- Two of these hold a drone's pilot camera, one at each side, and let it be tilted by hand.
- Datum: the camera's tilt axis at its side face; x outward, y forward.
- Camera: 19 mm wide, with two M2 threads in each side: one on the axis, one 6 mm behind it.
- Tilt: level to 30° up, with a stop at each end; the setting must hold in flight.
- Deck: 15 mm below the axis, with 3.4 mm holes at x = 10.5, y = ±6. It ends at x = 15.5.
- Roof: 15 mm above the axis.
- One shape must serve left and right.
- Load: camera 9 g, plus vibration and fingers.
- 4,000 a year.

The camera's two side threads already offer a pivot and a lock, so the cheek needs a hole for one and a curved slot for the other. The slot has a 6 mm radius and spans 30°. Its ends stop the camera at level and at full tilt, and tightening its screw holds any setting between.

On the opposite cheek the slot would come out on the wrong side. A second slot, mirrored in front of the pivot, lets the same piece turn round and serve both sides.

The shape is an angle, 22 mm long, in 2 mm 5052-H32. The upright ends 10 mm above the axis, 5 mm short of the roof. The foot runs outward to the deck's edge, where a key reaches its two M3 screws from above before the roof goes on.

Laser cutting makes holes and slots in one blank, and one bend with a 2 mm inside radius finishes it. Free corners are rounded to 4 mm, and the piece is anodised black.

The model, in FreeCAD:

```python
"""Camera cheek. An angle bolted to the deck; origin on the camera's pivot, the foot toward +x"""

import math
import FreeCAD as App
import Part
from FreeCAD import Vector

CLEARANCE = {2: 2.2, 3: 3.4, 4: 4.5}
ARM_Z = 296
ARM_T = 8
PLATE_T = 3
BODY_W = 50
STANDOFF_H = 30
ARM_TOP = ARM_Z + ARM_T
DECK_Z = ARM_TOP + PLATE_T
BODY_MID = DECK_Z + STANDOFF_H / 2
CAMERA_W = 19
TILT_MAX = 30
LOCK_AT = 6
CHEEK_T, CHEEK_BEND, CHEEK_L, CHEEK_TOP, CHEEK_CORNER, CHEEK_BOLT = 2, 2, 22, 10, 4, (10.5, 6)
CHEEK_FOOT, CHEEK_DROP = (BODY_W - CAMERA_W) / 2, BODY_MID - DECK_Z


def polar(r, angle):
    return r * math.cos(math.radians(angle)), r * math.sin(math.radians(angle))


def cheek_section():
    """The angle's outline, with both sides of the bend round one centre."""
    y = -CHEEK_L / 2
    outer = CHEEK_BEND + CHEEK_T
    bend = Vector(outer, y, outer - CHEEK_DROP)

    def bend_arc(r):
        x, z = polar(r, 225)
        return Part.Arc(bend + Vector(-r, 0, 0), bend + Vector(x, 0, z), bend + Vector(0, 0, -r)).toShape()

    outside = [Vector(0, y, CHEEK_TOP), bend + Vector(-outer, 0, 0),
               bend + Vector(0, 0, -outer), Vector(CHEEK_FOOT, y, -CHEEK_DROP)]
    inside = [Vector(CHEEK_FOOT, y, CHEEK_T - CHEEK_DROP), bend + Vector(0, 0, -CHEEK_BEND),
              bend + Vector(-CHEEK_BEND, 0, 0), Vector(CHEEK_T, y, CHEEK_TOP)]
    return Part.Face(Part.Wire([
        Part.makeLine(outside[0], outside[1]),
        bend_arc(outer),
        Part.makeLine(outside[2], outside[3]),
        Part.makeLine(outside[3], inside[0]),
        Part.makeLine(inside[0], inside[1]),
        bend_arc(CHEEK_BEND),
        Part.makeLine(inside[2], inside[3]),
        Part.makeLine(inside[3], outside[0]),
    ]))


def cheek_cuts():
    """The camera's pivot hole, and a curved slot that ends its tilt on each side of it, so that one cheek serves left and right."""
    r = CLEARANCE[2] / 2
    cuts = [Part.makeCylinder(r, CHEEK_T, Vector(0, 0, 0), Vector(1, 0, 0))]
    for start in (180, -TILT_MAX):
        middle, end = start + TILT_MAX / 2, start + TILT_MAX
        outer = [Vector(0, *polar(LOCK_AT + r, a)) for a in (start, middle, end)]
        inner = [Vector(0, *polar(LOCK_AT - r, a)) for a in (end, middle, start)]
        end_tip = Vector(0, *polar(LOCK_AT, end)) + Vector(0, *polar(r, end + 90))
        start_tip = Vector(0, *polar(LOCK_AT, start)) + Vector(0, *polar(r, start - 90))
        slot = Part.Wire([
            Part.Arc(*outer).toShape(),
            Part.Arc(outer[2], end_tip, inner[0]).toShape(),
            Part.Arc(*inner).toShape(),
            Part.Arc(inner[2], start_tip, outer[0]).toShape(),
        ])
        cuts.append(Part.Face(slot).extrude(Vector(CHEEK_T, 0, 0)))
    return cuts


cheek = cheek_section().extrude(Vector(0, CHEEK_L, 0))

# the free corners of the upright and of the foot
corner_edges = []
for e in cheek.Edges:
    c = e.CenterOfMass
    at_side = abs(abs(c.y) - CHEEK_L / 2) < 0.01
    at_end = abs(c.z - CHEEK_TOP) < 0.01 or abs(c.x - CHEEK_FOOT) < 0.01
    if at_side and at_end:
        corner_edges.append(e)
cheek = cheek.makeFillet(CHEEK_CORNER, corner_edges)

bolt_holes = [
    Part.makeCylinder(CLEARANCE[3] / 2, CHEEK_T + 2, Vector(CHEEK_BOLT[0], y, -CHEEK_DROP - 1))
    for y in (-CHEEK_BOLT[1], CHEEK_BOLT[1])
]
cheek = cheek.cut(cheek_cuts() + bolt_holes)

result = cheek
Part.show(result)
```
